A bare webcam has to be mounted on a robot's tilting yoke. We need one mounting plate a year.

The yoke offers a flat face from x -29.5 to 17.6 and y -11 to 11; x is across, y up. A spring clip 19 mm wide holds the plate on it, from x -28 to -9. The clip wraps round the yoke's upper and lower edges, takes 3 mm of plate, and stands up to 1.5 mm beyond those edges.

The webcam board is 38 x 32 mm, centred at (-5.5, 26.5), 3 mm ahead of the plate. Its M2 screws are at (-21.5, 39) and (10.5, 14). A plug of 9 x 4.5 mm sticks out of its back at (4, 21.5) and must pass through. A marker rod's socket, with a 3.9 mm shank, goes in at (6, 35.5). Board and add-ons weigh 40 g, about 20 mm ahead of the plate.

The clip fixes the thickness at 3 mm, and the load is tiny: 0.4 N x 20 mm = 8 N mm. Routed plywood is light, cheap and glues well to the yoke.

The plate is 44 mm wide, so that it stays on the yoke's flat face, and 56 mm high, up to y 45, to carry the upper camera screw. Its lowest 22 mm match the yoke's height.

Above that strip a slot 8 mm high runs in 21.7 mm from the edge at x -29. The clip's upper leg goes through it, with room for the leg to spread. About 12 mm of wood is left between the slot and the opposite edge at the level of the plug's window, and the stress there stays under 1 MPa.

The window is 11 x 7 mm, 1 mm or more clear of the plug all round. The screw holes are 2.4 mm and the socket's hole is 4 mm. The top edge has a shallow notch.

CAD program (CadQuery, mm):

```python
"""Camera plate."""

import cadquery as cq

PLY = 3
M2_HOLE = 2.4
CUTTER_R = 1  # the router's, left in inside corners
PANEL_R = 3
YOKE_H = 22
PLATE_X, PLATE_TOP = (-29, 15), 45
PLATE_SLOT_X, PLATE_SLOT_H = -8.5, 8
PLATE_NOTCH_X, PLATE_NOTCH_DEPTH = (-1, 9), 4
CAMERA_AT = (-5.5, 26.5)
CAMERA_BOLTS = [(-16, 12.5), (16, -12.5)]
CAMERA_PLUG_AT, CAMERA_WINDOW = (9.5, -5), (11, 7)
ROD_AT = (6, 35.5)
SOCKET_HOLE = 4
PLATE_HOLES = [(CAMERA_AT[0] + x, CAMERA_AT[1] + y) for x, y in CAMERA_BOLTS]
PLATE_WINDOW_AT = (CAMERA_AT[0] + CAMERA_PLUG_AT[0], CAMERA_AT[1] + CAMERA_PLUG_AT[1])


def rounded(corners):
    """A panel with its outline through (x, y, radius) corners."""
    panel = cq.Workplane("XY").polyline([c[:2] for c in corners]).close().extrude(PLY)
    for x, y, r in corners:
        if r:
            panel = panel.edges(cq.selectors.NearestToPointSelector((x, y, PLY / 2))).fillet(r)
    return panel


(right, left), (a, b), edge = PLATE_X, PLATE_NOTCH_X, YOKE_H / 2
floor, inside = PLATE_TOP - PLATE_NOTCH_DEPTH, CUTTER_R + 0.2
plate = rounded([
    (right, -edge, 0), (left, -edge, 4), (left, PLATE_TOP, 2.5),
    (b, PLATE_TOP, 2), (b, floor, inside), (a, floor, inside), (a, PLATE_TOP, 2),
    (right, PLATE_TOP, PANEL_R), (right, edge + PLATE_SLOT_H, 2),
    (PLATE_SLOT_X + inside, edge + PLATE_SLOT_H, inside), (PLATE_SLOT_X + inside, edge, inside),
    (right, edge, 0),
])
window = (
    cq.Workplane("XY")
    .center(*PLATE_WINDOW_AT)
    .rect(*CAMERA_WINDOW)
    .extrude(PLY)
    .edges("|Z")
    .fillet(1.5)
)

result = (
    plate.cut(window)
    .faces(">Z")
    .workplane(origin=(0, 0, PLY))
    .pushPoints(PLATE_HOLES)
    .hole(M2_HOLE)
    .pushPoints([ROD_AT])
    .hole(SOCKET_HOLE)
)
```
